Closes the free end of a rubber hood that shields a travel motor from rebounding grit.

Datum: the motor gearbox's axis.
- The hood is a 3 mm sheet bent to a U: inside radius 135 mm below the axis, with straight legs rising to 160 mm above it.
- Three 20 mm square bars inside it end at this part, each with an M8 thread in its end: at 125 mm left and right, 140 mm up, and on the centre line, 124.6 mm down. The lowest bar, about 1.3 kg, has no other fixing to the steelwork.
- A rubber skirt sweeps past 180 mm above the axis.
- It must come off for work on the motor. 24 a year.

The hood's edge has to be covered all round, yet the skirt passes just above. A flat plate 290 mm wide, from 140 mm below the axis to 175 mm above it, does both. It overlaps the rubber by 7 mm at the sides, 2 mm at the bottom and 15 mm at the top, and leaves 5 mm under the skirt.

It is 3 mm S235, laser-cut and painted. Its load is only the lowest bar and a share of the hood. Three 9 mm holes match the M8 threads in the bars, so three screws release it. The corners are rounded to 25 mm and still cover the hood's upper corners.

The model, in CadQuery:

```python
"""Drive cover end."""

import cadquery as cq

CLEAR = {5: 5.5, 6: 6.6, 8: 9, 10: 11, 12: 13.5, 16: 17.5, 20: 22}  # ISO 273 medium
WRAP_R = 135
WRAP_LEG = 160
BAR = 20
BAR_UP = 140

BARS = [(-WRAP_R + BAR / 2, BAR_UP), (WRAP_R - BAR / 2, BAR_UP), (0, -WRAP_R + BAR / 2 + 0.4)]

result = (
    cq.Workplane("XY")
    .center(0, (WRAP_LEG - WRAP_R) / 2 + 5)
    .rect(2 * WRAP_R + 20, WRAP_R + WRAP_LEG + 20)
    .extrude(3)
    .edges("|Z")
    .fillet(25)
    .faces(">Z")
    .workplane(origin=(0, 0, 0))
    .pushPoints(BARS)
    .hole(CLEAR[8])
)
```
